A trailing squeegee swings 30 degrees each way about an upright pin under a robot's base plate. Heights run down from the plate's underside. A steel boss welded there is 12.7 mm thick with a 16 mm reamed bore. Below it turns a yoke with two plastic bushes, 16.03 mm in bore with 24 mm flanges; over the flanges it is 67 mm high, and it needs 1 mm of end play. An M8 × 20 countersunk screw comes from above through the 6.35 mm base plate. If the squeegee snags, the drive pulls with up to 600 N, 62 mm below the datum. The pin stands in spray and slurry and must come out downward for service. 300 a year.

The pin hangs from the boss like a short cantilever. The snag acts 62 − 12.7 = 49.3 mm below its root, so it bends with 600 × 49.3 = 29.6 N m. At a diameter of 15.95 mm, less the tapped hole that reaches past the root, that is 79 MPa, which stainless 303 bears with room to spare. It needs no coat that the bushes would wear through, and it machines well.

The stem is 80.7 mm long: 12.7 in the boss, 67 for the yoke and 1 for play. One diameter runs through boss and bushes, so it is turned in one pass and slides in from below.

A head of 26 mm, 4 mm thick, carries the lower bush's 24 mm flange, and with it the yoke. The upper end is tapped M8, 18 mm deep. The screw reaches 13.7 mm into it and draws the stem's end against the base plate, so the end play depends on the turned length and not on how hard the screw is tightened.

The stem has 0.05 mm of play in the boss, so with a round, smooth head nothing would hold the pin while the screw is tightened or undone, and the two could turn together. The head therefore has two flats, 24 mm across, for a spanner; the bush's 24 mm flange still bears on it all round.

The part in OpenSCAD (millimetres):

```openscad
// King pin, at its height in the robot: z runs up from the floor, and the base plate's underside is at z = 150.

$fn = 96;
eps = 0.01;

HEAVY = 12.7;
BASE_Z = 150;
BUSH_FLANGE = 1;
KING_D = 16;
YOKE_H = 65;
KING_PLAY = 0.5;  // above and below the yoke; its bar stock and the welded boss stray by 0.85 at worst
YOKE_Z = BASE_Z - HEAVY - KING_PLAY - BUSH_FLANGE - YOKE_H;

END_THREAD = 18;

PIN_PLAY = 0.05;
PIN_D = KING_D - PIN_PLAY;
FOOT_Z = YOKE_Z - BUSH_FLANGE - KING_PLAY;
HEAD_D = 26;
HEAD_H = 4;
CHAMFER = 0.5;
HEAD_FLATS = 24;  // across; no less, as the lower bush's flange is as wide

// A tapped hole down from z = 0, drilled deeper for the tap.
module tapped_end(thread, deep = END_THREAD) {
    core = thread - 1.2;
    drilled = deep + 5;
    rotate_extrude()
        polygon([
            [0, eps],
            [thread / 2, eps],
            [thread / 2, -deep],
            [core / 2, -deep],
            [core / 2, -drilled],
            [0, -drilled - 0.3 * core]
        ]);
}

module outside() {
    rotate_extrude()
        polygon([
            [0, FOOT_Z - HEAD_H],
            [HEAD_D / 2 - CHAMFER, FOOT_Z - HEAD_H],
            [HEAD_D / 2, FOOT_Z - HEAD_H + CHAMFER],
            [HEAD_D / 2, FOOT_Z],
            [PIN_D / 2, FOOT_Z],
            [PIN_D / 2, BASE_Z - CHAMFER],
            [PIN_D / 2 - CHAMFER, BASE_Z],
            [0, BASE_Z]
        ]);
}

difference() {
    outside();
    translate([0, 0, BASE_Z]) tapped_end(8);
    // a spanner holds the pin here while its screw is turned
    for (s = [-1, 1])
        translate([0, s * (HEAD_FLATS / 2 + 5), FOOT_Z])
            cube([30, 10, 10], center = true);
}
```
